Fingers and loose cables must be kept out of a pair of spur gears under a hoist's carriage. The gears lie side by side, 36 mm apart, with tips 38 mm across. Taking the first gear's axis as datum, the carriage plate is 21 mm above, with M4 threads 28.5 mm outside each gear's axis and 9.5 mm along it. A sliding plate passes 21 mm below; it always covers the first gear from beneath, but the second only near one end of its stroke. Along the axis, the hubs start at 0, the teeth run from 7 to 15 mm and the shafts end at 15 mm; the carriage plate ends at 19.5 mm. Other parts close the side at 0. Clean room, 60 a year.

With only 2 mm between the gear tips and the sliding plate, the guard has to follow the gears closely. At 60 a year no mould pays, so it is sintered in PA12, which forms the curved inside without tooling.

Two bores of 19.8 mm radius leave 0.8 mm round the teeth. The underside is flat at 20 mm below the axis, 1 mm clear of the moving plate. Directly under each gear that would leave a skin of only 0.2 mm, so an 11 mm slot opens the floor where it would be thinner than about 1 mm. Under the second gear an open slot alone fails to keep fingers out: once the plate has slid away, the teeth turn only 1 mm inside it. That slot is therefore closed with a floor 1 mm thick, from 19.5 to 20.5 mm below the axis, which clears the teeth and the plate by 0.5 mm each. It is 16 mm wide and runs on under the end wall: the slot's sides end at 20 mm, so a floor only as wide as the slot would hang on an edge 0.5 mm thick.

The inside is 16.5 mm deep, 1.5 mm more than the shafts need, and a 3 mm end wall finishes level with the carriage plate. The top is open because that plate closes it. Two ears, 5 mm thick, take the M4 screws from below.

The model, in CadQuery:

```python
"""Gear guard. x runs along the first gear's axis from the start of the hubs, z up; the carriage plate closes it from above."""

import cadquery as cq

CLEAR = {3: 3.4, 4: 4.5, 5: 5.5, 6: 6.6, 8: 9, 10: 11, 12: 13.5}  # ISO 273 clearance holes
PLATE_Z = 798
SCREW_Z = 777
GEAR_M = 1
GEAR_TEETH = 36
GEAR_W = 8
GEAR_HUB = 7
GEAR_X = 215.5
GEAR_CENTRES = GEAR_M * GEAR_TEETH
GUARD_R, GUARD_EAR, GUARD_BOLT_X, GUARD_BOLTS = 19.8, 5, 225, (-28.5, GEAR_CENTRES + 28.5)


def block(xs, ys, zs):
    size = [b - a for a, b in (xs, ys, zs)]
    return cq.Workplane("XY", origin=(xs[0], ys[0], zs[0])).box(*size, centered=False)


top, deep, (a, b) = PLATE_Z - SCREW_Z, GEAR_HUB + GEAR_W + 1.5, GUARD_BOLTS
half = GUARD_R + 3

guard = (
    block((0, deep + 3), (-half, GEAR_CENTRES + half), (-20, top))
    .edges("|X and <Z")
    .fillet(8)
    .union(block((0, deep + 3), (a - 5.5, b + 5.5), (top - GUARD_EAR, top)))
    .cut(block((0, deep), (-GUARD_R, GEAR_CENTRES + GUARD_R), (0, top)))
)
for y in (0, GEAR_CENTRES):
    guard = guard.cut(cq.Workplane("YZ", origin=(0, y, 0)).circle(GUARD_R).extrude(deep))
    guard = guard.cut(block((0, deep), (y - 5.5, y + 5.5), (-21, 0)))
guard = guard.union(block((0, deep + 3), (GEAR_CENTRES - 8, GEAR_CENTRES + 8), (-20.5, -19.5)))  # keeps fingers out where the sliding plate leaves the second gear's slot bare

bolts = (
    cq.Workplane("XY", origin=(0, 0, top))
    .pushPoints([(GUARD_BOLT_X - GEAR_X, y) for y in GUARD_BOLTS])
    .circle(CLEAR[4] / 2)
    .extrude(-GUARD_EAR)
)
guard = guard.cut(bolts)

result = guard
```
